Where a drone's leg meets its landing skid, two identical halves close round both tubes. Please design the half. A craft has four such joints, so we need 4,000 halves a year.

Datum: the crossing of the two tube axes, which both lie in the joint plane.
- Skid: 18 mm tube, running through along x, with one 3.2 mm hole through it at the datum, square to the joint plane.
- Leg: 18 mm tube along y. It begins 9.5 mm from the datum and has 3.2 mm holes at y = 22 and 36.
- The next fitting on the leg begins at y = 45.

A hard landing sends 189 N up through the joint. It lies in mud and fertiliser, gets dragged over stones, and must come apart for repairs.

Splitting the joint along both axes gives a half with no undercut, so a simple two-part mould makes it in PA6-GF30. One shape serves both sides.

Each half follows the tubes at about 24 mm outside diameter, which leaves 3 mm of wall at the sides. The back is cut flat 11 mm from the joint plane, so screw heads and nuts sit square. Two halves make 22 mm, and an M3 x 25 screw leaves 3 mm for its nut.

The joint face stands back 0.3 mm. The halves therefore stay 0.6 mm apart and the screws pinch the tubes, not each other.

The bar is 30 mm long. The stem runs to 43 mm, 2 mm short of the next fitting, and holds over 33 mm of leg. Three holes taper from 3.58 mm at the back to 3.53 mm at the tubes for the draw. The first screw passes through the skid and keeps it from sliding or turning.

The model, in CadQuery:

```python
"""Skid tee half."""

import cadquery as cq

DRAFT = 1
LEG_D = 18
TEE_R = 12
TEE_FLAT = 11
TEE_GAP = 0.3
TEE_BAR = 15
SKID_TEE_STEM = 43
SKID_BOLTS = (0, 22, 36)
SKID_TEE_BORE = LEG_D + 0.02


def tee_grooves(stem, bore, past=1):
    leg = cq.Workplane("YZ").circle(LEG_D / 2).extrude(TEE_BAR + past, both=True)
    return leg.union(cq.Workplane("XZ").circle(bore / 2).extrude(-(stem + past)), clean=False)


stem = SKID_TEE_STEM
bore = SKID_TEE_BORE
bolts = [(0, y) for y in SKID_BOLTS]

reach = TEE_R + 2
envelope = (
    cq.Workplane("XY", origin=(0, 0, TEE_GAP))
    .center(0, (stem - reach) / 2)
    .rect(2 * TEE_BAR, stem + reach)
    .extrude(TEE_FLAT - TEE_GAP, taper=DRAFT)
)
bolt_hole = cq.Solid.makeCone(3.3 / 2, 3.6 / 2, TEE_R)
bolt_holes = cq.Workplane("XY").pushPoints(bolts).eachpoint(lambda loc: bolt_hole.moved(loc))

result = (
    cq.Workplane("YZ")
    .circle(TEE_R)
    .extrude(TEE_BAR, both=True)
    .union(cq.Workplane("XZ").circle(TEE_R - 0.1).extrude(-stem))
    .intersect(envelope)
    .cut(tee_grooves(stem, bore))
    .cut(bolt_holes)
)
```
